A field sprayer's frame has two lengthwise rails, 40 wide, 80 high and 3 mm thick, butt-welded between cross beams of 80 × 80 × 4 tube, and each of the four joints needs reinforcing from below. Take the datum where the rail's end meets the beam's face, at their common underside: the rail runs 960 mm one way to its middle, and the beam reaches 80 mm the other way. When the machine stands on two diagonal wheels the joint bends vertically, in either direction, with up to 4.2 kN m, which falls evenly to zero at mid-rail. A tank hangs 16 mm inside the rail's inner face, and its floor lies 150 mm below the datum. The frame works in mud and farm chemicals; 800 joints are made a year.

The plain rail has a section modulus of about 13,400 mm³, so 4.2 kN m gives 313 MPa right at the weld. Depth is the cheapest cure: a 6 mm S355 plate on edge, laser-cut, 70 mm deep at the joint. Rail and plate together have I = 2.16 million mm⁴, which leaves 4.2 × 69 / 2.16 = 134 MPa at the top weld and 158 MPa at the plate's free lower edge.

The plate runs 260 mm under the rail and tapers to 6 mm, so that the stiffness fades out gradually. At that tip the rail carries 4.2 × 700 / 960 = 3.1 kN m, or 229 MPa. This is now the highest stress, and acceptable only for a rare load. The other end crosses 74 of the beam's 80 mm and stops where the tube's far corner begins to round. Radii of 60 and 30 mm round the lower corners.

CAD program (OpenSCAD, mm):

```openscad
// Rail knee.
//
// Runs under the rail, 4.5 in from its inner face, where the corner's rounding ends, and on across the beam, and deepens their joint.
//
// Drawn lying flat, from the datum: X toward the beam, Y up, Z through the plate's thickness.

$fn = 96;

BEAM = [80, 80, 4];
PLATE_T = 6;
KNEE = [260, 70];

function xy(p) = [p[0], p[1]];
function unit(v) = v / norm(v);

// The arc of radius r that rounds corner b between a and c, counterclockwise.
function arc(a, b, c, r) =
    let (
        u = unit(a - b),
        v = unit(c - b),
        half = acos(u * v) / 2,
        centre = b + unit(u + v) * r / sin(half),
        start = atan2(-u[1], -u[0]) - 90,
        sweep = 180 - 2 * half,
        steps = ceil($fn * sweep / 360)
    )
    [for (i = [0:steps]) centre + r * [cos(start + sweep * i / steps), sin(start + sweep * i / steps)]];

// A convex counterclockwise polygon with its corners rounded by a point's own third number.
module outline(points) {
    n = len(points);
    polygon([
        for (i = [0:n - 1])
            let (p = points[i])
            each len(p) > 2
                ? arc(xy(points[(i + n - 1) % n]), xy(p), xy(points[(i + 1) % n]), p[2])
                : [p]
    ]);
}

module rail_knee() {
    long = KNEE[0];
    deep = KNEE[1];
    linear_extrude(PLATE_T)
        outline([
            [-long, 0],
            [-long, -6],
            [-20, -deep, 60],
            [BEAM[1] / 2, -deep, 30],
            [BEAM[1] - 6, -20],
            [BEAM[1] - 6, 0]
        ]);
}

rail_knee();
```
